The left arm is a hollow pod; this is the half that faces the body. Datum: the swing axis where it meets the joint between the halves, x rearward, z up.

The outer half's edge has corners at (−38, 15), (50, 55), (46, −117), (−22, −253), (−86, −237) and (−43, −101), with radii of 20, 9, 110, 26, 24 and 110 mm. It has bosses for 2.9 mm screws at (26, 21), (0, −90) and (−42, −200).

A steel hub with a 30 mm flange meets you from the body side, 6 mm from the joint, with four M3 threads on a 23.5 mm circle at 45°. The pod leans 2° to the hub's axis, its foot towards the body. The M3 screws also clamp a 44 mm wide steel channel inside the pod that reaches 80 mm below the axis.

Someone may pull the lowest screw outward with 100 N. Depth available towards the body: 8 mm. We build 1,000 a year.

A pull of 100 N, 200 mm below the axis, makes 20 N m. A plastic wall clamped under a 30 mm flange would crack there, so this half hands the load to the steel channel. A rib 73 mm below the axis bears on the channel near its end with 20 / 0.073 = 274 N. At 1.3 × 30 mm it sees 7 MPa.

The piece is a shallow tray, 7 mm deep, injection moulded in ABS with a wall of about 2.5 mm and painted. Its outline matches the outer half, and the edge towards the body is bevelled.

The hub sits in a 30.4 mm recess cut square to the hub's axis, so the recess itself gives the 2° lean and the screws pull straight. The wall behind it stays 2.5 mm.

Three recesses 7 mm across sink the screw heads. They face the body, out of sight while the pod hangs down; the lowest one shows when the pod swings 45° forward. They leave 2 mm of plastic under each head.

The part in CadQuery (millimetres):

```python
"""Pod back left, in the robot's coordinates: the brief's datum lies at (10, -123, 985), and -y points away from the body."""

import math
import cadquery as cq

THIN_WALL = 2.5
DRAFT = math.tan(math.radians(1.5))
CLEAR = {2: 2.4, 2.5: 2.9, 3: 3.4, 3.5: 3.9, 4: 4.5, 5: 5.5, 6: 6.6}  # ISO 273 medium
SEAM_X = 10
POD_AXIS = (SEAM_X, 985)
POD_Y = 116
POD_BACK_T = 7
POD = [(-28, 1000, 20), (60, 1040, 9), (56, 868, 110), (-12, 732, 26), (-76, 748, 24), (-33, 884, 110)]  # x, z
POD_LEAN = 2  # degrees: the pods follow the torso in toward the waist
POD_SCREWS = [(36, 1006), (10, 895), (-32, 785)]
HUB_FLANGE_D = 30
HUB_CIRCLE = 23.5
SPINE_RIB = -73


def sin(degrees):
    return math.sin(math.radians(degrees))


def cos(degrees):
    return math.cos(math.radians(degrees))


def bolt_circle(d, count, start=0, x=0, y=0):
    return [(x + d / 2 * cos(start + 360 * k / count), y + d / 2 * sin(start + 360 * k / count)) for k in range(count)]


def oblong(u0, u1, v0, v1, r=0):
    return [(u0, v0, r), (u1, v0, r), (u1, v1, r), (u0, v1, r)]


def corners_of(outline):
    """Each corner (u, v, radius) of an outline with the directions of the sides that meet there."""
    points = [cq.Vector(u, v, 0) for u, v, r in outline]
    for k, p in enumerate(points):
        yield p, (p - points[k - 1]).normalized(), (points[(k + 1) % len(points)] - p).normalized(), outline[k][2]


def rounded(outline):
    """The wire along an outline, its corners rounded."""
    arcs, edges = [], []
    for p, a, b, r in corners_of(outline):
        half = a.getAngle(b) / 2
        if r:
            middle = p + (b - a).normalized() * (r * (1 / math.cos(half) - 1))
            arcs.append((p - a * (r * math.tan(half)), middle, p + b * (r * math.tan(half))))
        else:
            arcs.append((p,))
    for arc, following in zip(arcs, arcs[1:] + arcs[:1]):
        if len(arc) > 1:
            edges.append(cq.Edge.makeThreePointArc(*arc))
        edges.append(cq.Edge.makeLine(arc[-1], following[0]))
    return cq.Wire.assembleEdges(edges)


def grown(outline, by):
    """The outline with every side moved outward."""
    hand = math.copysign(1, sum(p[0] * q[1] - q[0] * p[1] for p, q in zip(outline, outline[1:] + outline[:1])))
    moved = []
    for p, a, b, r in corners_of(outline):
        q = p + cq.Vector(a.y + b.y, -a.x - b.x, 0) * (hand * by / (1 + a.dot(b)))
        moved.append((q.x, q.y, r and max(r + by * hand * math.copysign(1, a.cross(b).z), 0.6)))
    return moved


def tapered(plane, outline, *levels):
    """A drafted prism through levels (height over the plane, growth of the outline)."""
    wires = [rounded(grown(outline, by)).moved(cq.Location(plane) * cq.Location((0, 0, h))) for h, by in levels]
    return cq.Workplane(obj=cq.Solid.makeLoft(wires, True))


def peg(at, way, d, length, draft):
    """A round pin from a point, d across there and widening by its draft."""
    return cq.Solid.makeCone(d / 2, d / 2 + draft * length, length, cq.Vector(at), cq.Vector(way))


POD_PLANE = cq.Plane((0, -POD_Y - POD_BACK_T, 0), (1, 0, 0), (0, -1, 0))  # where the left pod's halves meet
POD_SEAT = cq.Plane((POD_AXIS[0], -POD_Y - 1, POD_AXIS[1]), (1, 0, 0), (0, -cos(POD_LEAN), sin(POD_LEAN)))
INWARD = POD_SEAT.zDir * -1

back = tapered(POD_PLANE, POD, (0, 0), (3 - POD_BACK_T, -0.4), (-POD_BACK_T, -3))
for x, z in POD_SCREWS:
    back = back.cut(peg((x, -POD_Y - POD_BACK_T + 2, z), (0, 1, 0), 7, 8, DRAFT))
for x, z in POD_SCREWS + bolt_circle(HUB_CIRCLE, 4, 45, *POD_AXIS):
    back = back.cut(peg((x, -POD_Y - 10, z), (0, 1, 0), CLEAR[3] - 0.2, 11, DRAFT / 2))
back = back.cut(peg(POD_SEAT.origin, INWARD, HUB_FLANGE_D + 0.4, 4, 0.1))  # the hub's seat, square to its axis

room = tapered(POD_PLANE, POD, (2, -THIN_WALL + 0.3), (THIN_WALL - POD_BACK_T, -THIN_WALL - 1))
for x, z in POD_SCREWS:
    room = room.cut(peg((x, -POD_Y - POD_BACK_T, z), (0, 1, 0), 11, 7, DRAFT))
room = room.cut(peg(POD_SEAT.origin - INWARD * THIN_WALL, INWARD, HUB_FLANGE_D + 4, 3, 0.2))
# the steel channel bears on this rib near its end
room = room.cut(tapered(POD_SEAT, oblong(-15, 15, SPINE_RIB - 1.3, SPINE_RIB), (THIN_WALL, 0), (THIN_WALL - 5, 0.3)))

result = back.cut(room)
```
